Two linear ball bushes, 32 mm outside and 42 long, sit in one plain 32 mm bore through a router's carriage, and this part keeps them 43 mm apart while a 20 mm shaft slides through all three. Circlips hold the bushes from outside; each bush's end face is recessed inside a diameter of 27.2 mm, where its seal lies. Only the bushes' running friction pushes along the part. 1,200 are needed a year.

A shoulder in the middle would keep the carriage from being bored straight through, so a loose sleeve sets the distance. It is 43 mm long and has almost no load to carry.

The outside is 31.6 mm, which slips into the 32 mm bore and stays nearly central. The bore is 26 mm, leaving 3 mm all round the shaft. The wall of 2.8 mm then bears on the bush's rim outside the 27.2 mm recess and leaves the seal alone.

It is turned from 6061 tube, parted off and faced, as square ends matter more than anything else here. The outer edges are chamfered 0.5 so that they don't catch in the bore. It is shut inside the carriage, and I leave it without a coating.

The part in build123d (millimetres):

```python
"""Bush spacer."""

from build123d import *

LEAD_IN = 0.5
HEAD_W = 135
X_BUSH = (20, 32, 42)
X_BUSH_IN = 4
SPACER_D, SPACER_BORE, SPACER_L = 31.6, 26, HEAD_W - 2 * (X_BUSH_IN + X_BUSH[2])


def ring(outer, inner, height, z=0, mode=Mode.ADD):
    with BuildSketch(Plane.XY.offset(z)) as face:
        Circle(outer / 2)
        Circle(inner / 2, mode=Mode.SUBTRACT)
    extrude(face.sketch, amount=height, mode=mode)


with BuildPart() as spacer:
    ring(SPACER_D, SPACER_BORE, SPACER_L)
    chamfer(spacer.edges().filter_by(GeomType.CIRCLE).group_by(SortBy.RADIUS)[-1], LEAD_IN)

result = spacer.part
```
